A removable fitting joins a soft hose to the outlet of a submerged pump. The datum is the port's outer face, 24.6 mm across. Below it, the port has a plain seat 21.6 mm across and 3 mm deep for a bought 17.78 x 2.27 mm O-ring, then a G1/2 thread down to 14.5 mm. The hose has a 9 mm bore and a 14 mm outside, and is held by a spring clamp 8 mm wide. Up to 3.5 L/min of water-based cleaner at 35 °C flows through at no more than 0.16 bar, and the pump has little head to spare. The hose may be tugged sideways with 10 N. The user must be able to undo the fitting with a spanner. Volume is 20,000 a year.

Low pressure and a mild load let this be plastic. I use polypropylene, which withstands the cleaner, injection moulded in a mould split along the axis so that thread and barbs need no unscrewing.

The length inside the port, neck and thread together, is 13 mm and stops short of the port's floor, so the 26 mm hexagon seats on the outer face. Between thread and hexagon, an 18 mm neck leaves the O-ring 1.8 mm of its 2.27 mm, a squeeze of 21%.

The spigot is 20 mm long with three barbs of 10.2 mm on a 9 mm root, room enough for the clamp. Its bore is about 6 mm, because head is scarce. A 10 N tug at its tip gives 200 N mm at the root, about 3.5 MPa.

Inside the thread the bore widens to 14.6 mm. That keeps the wall near 2 mm, where a solid section would sink. One stepped core pin forms the whole passage.

The model, in CadQuery:

```python
"""Connector."""

from math import cos, radians
import cadquery as cq

G12_D = 20.96
SEAL_NECK_D = 18
SEAL_SEAT_L = 3
HOSE_BORE = 9
BARB_D = 10.2
BARB_PITCH = 5
BARBS = 3
BARB_BORE = 6
BARB_L = 20
NUT_AF, NUT_H, CONNECTOR_L = 26, 5.2, 13


def turned(points):
    """A closed (r, z) outline revolved about z."""
    return cq.Workplane("XZ").polyline(points).close().revolve(360, (0, 0), (0, 1))


def barb_outline(z):
    """The (r, z) outline of a spigot for the hose, from its root at z to its tip."""
    root, first = HOSE_BORE / 2, z + BARB_L - BARBS * BARB_PITCH
    points = [(root, z)]
    for k in range(BARBS):
        points += [(root, first + k * BARB_PITCH), (BARB_D / 2, first + k * BARB_PITCH + 1)]
    return points + [(root - 0.1, z + BARB_L)]


def connector_bore():
    return turned([(0, -CONNECTOR_L), (7.3, -CONNECTOR_L), (7.1, 1.8), (BARB_BORE / 2 + 0.05, 3), (BARB_BORE / 2 - 0.15, NUT_H + BARB_L), (0, NUT_H + BARB_L)])


def make_connector():
    corner = NUT_AF / 2 / cos(radians(30)) - 0.4
    body = turned([(0, -CONNECTOR_L), (G12_D / 2 - 1, -CONNECTOR_L), (G12_D / 2, 1 - CONNECTOR_L), (G12_D / 2, -SEAL_SEAT_L - 0.1), (SEAL_NECK_D / 2, -SEAL_SEAT_L),
                   (SEAL_NECK_D / 2, -0.04), (corner, 0.08), (corner, NUT_H - 1.1), (NUT_AF / 2 - 0.3, NUT_H - 0.3), *barb_outline(NUT_H), (0, NUT_H + BARB_L)])
    hexagon = cq.Workplane("XY").polygon(6, NUT_AF / cos(radians(30))).extrude(40, both=True)
    return body.intersect(hexagon).cut(connector_bore())


result = make_connector()
```
